A hand lever on a paint sprayer opens a spring-loaded valve by riding up this fixed ring. Z = 0 is the flat face it stands on; the valve's axis is Z.

- Valve body, fixed: hexagon 22 mm across flats from Z 1 to 8, then a 15.5 mm neck to Z 17. The ring must not turn on it.
- Lever: two rounded ribs of 1.6 mm radius in one line across the axis, out to 11.8 mm. A spring pulls them toward the ring with 83 to 96 N.
- Open: ribs along Y, lowest line at Z 11.9; the lever must stay there by itself.
- Shut, 90° away: ribs along X, lowest line at Z 10.6, and clear of the ring so that the valve closes fully.
- Stops at both ends: the lever has a 3.2 mm thick fin, 15 to 21 mm from the axis. It points to −Y when open and to −X when shut, swings between them through the −X −Y quarter, and at both stops its lower edge is at Z 9.3 or lower.
- A gauge stands 29 mm from the axis.
- Wet paint, no grease. 8,000 a year.

The ring slides under load without grease, so it is moulded in acetal.

The top face, at Z 12.3, has two crossing vees with 17° flanks. The one along Y is only 0.45 mm deep: the ribs drop into it and the spring holds the lever open. The one along X is 2.4 mm deep, 1.95 mm lower than the notch. The valve needs just 1.3 mm to shut, so the ribs hang 0.65 mm clear and the spring alone closes it.

A hexagon pocket, 22.4 mm across and 8.3 mm deep, drops over the valve body and stops the ring from turning. The 29 mm outside leaves about 1.5 mm of wall at the hexagon's corners.

Two lugs reach 17.5 mm out and up to Z 10.8, so they overlap the fin by at least 1.5 mm at both stops. Their faces lie 1.6 mm off the axes, half the fin's thickness, which gives the quarter turn. All walls have draft and the piece leaves the mould straight up, without slides.

The model, in CadQuery:

```python
"""Cam base. The lever's ribs lie in the shallow notch when the valve is open, and over the deep valley when it is shut."""

from math import radians, sqrt, tan
import cadquery as cq

DRAFT = 1.2
PRIME_HEX = 22
CAM_D, CAM_H, CAM_DEEP, CAM_NOTCH, CAM_SLOPE, CAM_LUG = 29, 12.3, 2.4, 0.45, 17, 3
LEVER_T = 3.2


def vee(plane, deep):
    """A V-shaped cutter across the top, with its bottom edge at the given depth."""
    half = 4 / tan(radians(CAM_SLOPE))
    z = CAM_H - deep
    return (
        cq.Workplane(plane)
        .polyline([(0, z), (half, z + 4), (-half, z + 4)])
        .close()
        .extrude(20, both=True)
    )


a, b = LEVER_T / 2, LEVER_T / 2 + CAM_LUG

# Drafted ring: both the outside and the bore narrow towards the top
base = (
    cq.Workplane("XZ")
    .polyline([
        (16.2 / 2, 0),
        (CAM_D / 2, 0),
        (CAM_D / 2 - CAM_H * tan(radians(DRAFT)), CAM_H),
        (16.2 / 2 - CAM_H * tan(radians(0.5)), CAM_H),
    ])
    .close()
    .revolve(360, (0, 0, 0), (0, 1, 0))
)

# Lugs
for points in (
    [(a, -17.5), (b, -17.5), (b, -12), (a, -12)],
    [(-17.5, a), (-12, a), (-12, b), (-17.5, b)],
):
    lug = cq.Workplane("XY").polyline(points).close().extrude(CAM_H - 1.5, taper=0.5)
    base = base.union(lug)

# Deep valley along X, shallow notch along Y
base = base.cut(vee("YZ", CAM_DEEP)).cut(vee("XZ", CAM_NOTCH))

# Hexagonal socket
socket = cq.Workplane("XY").polygon(6, 2 * (PRIME_HEX + 0.4) / sqrt(3)).extrude(8.3, taper=0.6)
base = base.cut(socket)

result = base
```
